- Throws the light of two UV-C lamps out of a robot's flank and carries their holders. Two per robot, 600 a year.
- Datum: middle of the lamp opening on the flank's outer face; depth runs inward.
- Flank: 1.2 thick, opening 194 × 552.
- Outer frame: 240 × 600 with a 192 × 550 window. Its M4 studs pass through the flank at ±108 across by 0 and ±255 up, and at ±70 by ±289. They are to clamp this part from behind.
- Lamps: upright, 41 to each side, 24 deep, in cages 53 across. Lamp and two holders together take 550. Each holder has two M3 screws 24 apart and a lead through its middle.
- Room: 65 deep.
- Load: about 5 N on the lower end, plus a hand's push when a lamp is changed.

Bare aluminium reflects far more UV-C than stainless steel does, so this is polished 1050-H14, uncoated. At 0.8 thick it is laser cut and folded from one blank, with nothing to weld.

The back is 144 wide and 54 deep, which leaves 3.5 behind the cages. The sides open to 192 at the mouth, about 24 degrees from square, and send side light outward.

The end walls are folded up from the back, 550 apart, and hold the holders directly: a 10 hole for each lead and two 3.4 holes for screws. An end wall fixed only at its back fold would swing under a hand's push. Each therefore has a lip at the front, clamped under two of the frame's studs. The long rims take the other six, so this part needs no fixings of its own.

The model, in FreeCAD:

```python
"""Reflector."""

import math

import FreeCAD as App
import Part
from FreeCAD import Vector

PANEL_T = 1.2
CLEAR = {3: 3.4, 4: 4.5, 5: 5.5, 6: 6.6, 10: 11}  # ISO 273 clearance holes
BEZEL = (240, 600)
BAY = (192, 550)
BAY_DEEP, BAY_BACK, MIRROR_T, MIRROR_R = 54, 144, 0.8, 1
BEZEL_STUDS = [(x, z) for x in (-108, 108) for z in (-255, 0, 255)] + [(x, z) for x in (-70, 70) for z in (-289, 289)]
LAMP_PITCH = 82
LAMP_DEEP = 24
HOLDER_HOLES = 24
UP = Vector(0, 0, 1)
LEFT = Vector(0, 1, 0)
SIDES = (-1, 1)  # the two ways along an axis
YZ = App.Placement(Vector(0, 0, 0), App.Rotation(Vector(1, 1, 1), 120))  # x along y, y along z


def disc(d, low, high, x, y):
    return Part.makeCylinder(d / 2, high - low, Vector(x, y, low))


def prism(wire, amount):
    """The outline in XY, extruded by amount each way."""
    face = Part.Face(wire)
    face.translate(Vector(0, 0, -amount))
    return face.extrude(Vector(0, 0, 2 * amount))


def beside(points, gap):
    """The line that runs at gap to the left of the points."""
    normals = [UP.cross((b - a).normalize()) for a, b in zip(points, points[1:])]
    return [p + (m + n) * (gap / (1 + m.dot(n))) for p, m, n in zip(points, [normals[0], *normals], [*normals, normals[-1]])]


def rounded(corners, radii):
    """A closed outline with a radius at each corner; the first corner is sharp."""
    edges = []
    last = corners[0]
    for k in range(1, len(corners)):
        p, r = corners[k], radii[k]
        if r == 0:
            edges.append(Part.LineSegment(last, p).toShape())
            last = p
            continue
        a = (corners[k - 1] - p).normalize()
        b = (corners[(k + 1) % len(corners)] - p).normalize()
        half = a.getAngle(b) / 2
        start = p + a * (r / math.tan(half))
        middle = p + (a + b).normalize() * (r / math.sin(half) - r)
        end = p + b * (r / math.tan(half))
        edges.append(Part.LineSegment(last, start).toShape())
        edges.append(Part.Arc(start, middle, end).toShape())
        last = end
    edges.append(Part.LineSegment(last, corners[0]).toShape())
    return Part.Wire(edges)


def folded(points, t, amount, r):
    """A strip of sheet to the left of the points, bent at each of them with the inside radius r."""
    near = [Vector(x, y, 0) for x, y in points]
    far = beside(near, t)
    near_radii, far_radii = [0] * len(near), [0] * len(near)
    for k in range(1, len(near) - 1):
        turns_left = (near[k] - near[k - 1]).cross(near[k + 1] - near[k]).z > 0
        near_radii[k], far_radii[k] = (r + t, r) if turns_left else (r, r + t)
    return prism(rounded(near + far[::-1], near_radii + far_radii[::-1]), amount)


def make_reflector():
    mouth, back, end, rim = BAY[0] / 2, BAY_BACK / 2, BAY[1] / 2, BEZEL[0] / 2 - 2
    reflector = folded([(-rim, PANEL_T), (-mouth, PANEL_T), (-back, BAY_DEEP), (back, BAY_DEEP), (mouth, PANEL_T), (rim, PANEL_T)], MIRROR_T, end - 0.3, MIRROR_R)

    half = [(mouth, 0), (mouth, 5), (back + 2, BAY_DEEP - 3), (back - 4, BAY_DEEP - 3), (back - 4, BAY_DEEP + 2)]
    outline = [Vector(x, y, 0) for x, y in [*half, *((-x, y) for x, y in half[::-1])]]
    trim = prism(Part.makePolygon(outline + outline[:1]), 2 * end)
    for way in SIDES:  # end walls, folded from the back; the bezel's studs clamp their lips, so that they bear the holders
        notch = Part.makeBox(BAY_BACK - 4, 4, 6, Vector(2 - back, BAY_DEEP - 2, way * end - 3))
        line = [(PANEL_T, way * (BEZEL[1] / 2 - 2)), (PANEL_T, way * end), (BAY_DEEP, way * end), (BAY_DEEP, way * (end - 6))]
        wall = folded(line[::way], MIRROR_T, mouth, MIRROR_R).transformed(YZ.toMatrix())
        reflector = reflector.cut(notch).fuse(wall.common(trim)).removeSplitter()

    holes = [Part.makeCylinder(CLEAR[4] / 2, 4, Vector(x, PANEL_T - 2, z), LEFT) for x, z in BEZEL_STUDS]
    for lamp in (-LAMP_PITCH / 2, LAMP_PITCH / 2):
        holes.append(disc(10, -end - 2, end + 2, lamp, LAMP_DEEP))  # lamp leads
        for way in SIDES:
            holes.append(disc(CLEAR[3], -end - 2, end + 2, lamp + way * HOLDER_HOLES / 2, LAMP_DEEP))
    return reflector.cut(holes).removeSplitter()


result = make_reflector()
Part.show(result)
```
